Design the conductor that joins one stator coil to the next of its phase. A motor has nine, so 180,000 a year.

With the motor's axis as origin, it connects two upright pins, 1 mm thick, at (39.5, 8.6) and (6.5, 55). The same conductor repeats every 30° round the axis, in the same plane, and none may touch the next. All lie in an insulating ring between radius 37.5 and 58.5, in grooves that will be cut to suit, up to 1.2 mm deep. The pins stand well above the ring and are soldered from above; potting follows.

The current is 1.9 A continuous and 6 A at peak.

Because the pins lie at radii of 40.4 and 55.4 mm, a strip that curves round the axis while it moves outward stays clear of its copy 30° further on. One arc through a middle point at radius 47.9 does this, and the piece stays flat: one stroke from copper strip, no bends.

The section is 1.6 × 0.8 mm, or 1.28 mm². At 6 A that is 4.7 A/mm², less than a quarter of what the coil's own 0.6 mm wire carries, so the link adds hardly any heat. The 0.8 mm thickness leaves 0.4 mm of the groove for potting.

Each end widens to a 3 mm eye with a 1.3 mm hole. The 0.15 mm round the pin lets the solder run in, and 0.85 mm of copper remains beside the hole. The bars are tumbled to take off the burr, then tinned for soldering.

CAD program (CadQuery, mm):

```python
"""Link bar."""

import math
import cadquery as cq

TEETH = 12
COIL_START, COIL_FINISH = (55, -6.5), (39.5, 8.6)  # the terminal pins in the rear cap
BAR_T, BAR_W, BAR_EYE, BAR_HOLE = 0.8, 1.6, 3, 1.3


def turned(point, angle):
    c, s = math.cos(math.radians(angle)), math.sin(math.radians(angle))
    return (point[0] * c - point[1] * s, point[0] * s + point[1] * c)


TOOTH_STEP = 360 / TEETH
LINK_EYES = [COIL_FINISH, turned(COIL_START, 3 * TOOTH_STEP)]  # from one coil to the next of its phase


def bar(eyes):
    """A conductor that curves round the axis from its first eye to its last."""
    first, last = cq.Vector(*eyes[0], 0), cq.Vector(*eyes[-1], 0)
    middle = (first.normalized() + last.normalized()).normalized() * ((first.Length + last.Length) / 2)
    centre = cq.Edge.makeThreePointArc(first, middle, last).arcCenter()

    def side(offset):
        points = [p + (p - centre).normalized() * offset for p in (first, middle, last)]
        return [(p.x, p.y) for p in points]

    outer, inner = side(BAR_W / 2), side(-BAR_W / 2)
    strip = (
        cq.Workplane("XY")
        .moveTo(*outer[0])
        .threePointArc(outer[1], outer[2])
        .lineTo(*inner[2])
        .threePointArc(inner[1], inner[0])
        .close()
        .extrude(BAR_T)
    )
    ends = cq.Workplane("XY").pushPoints(eyes).circle(BAR_EYE / 2).extrude(BAR_T)
    return strip.union(ends)


eyes = LINK_EYES

holes = cq.Workplane("XY").pushPoints(eyes).circle(BAR_HOLE / 2).extrude(BAR_T)

result = bar(eyes).cut(holes)
```
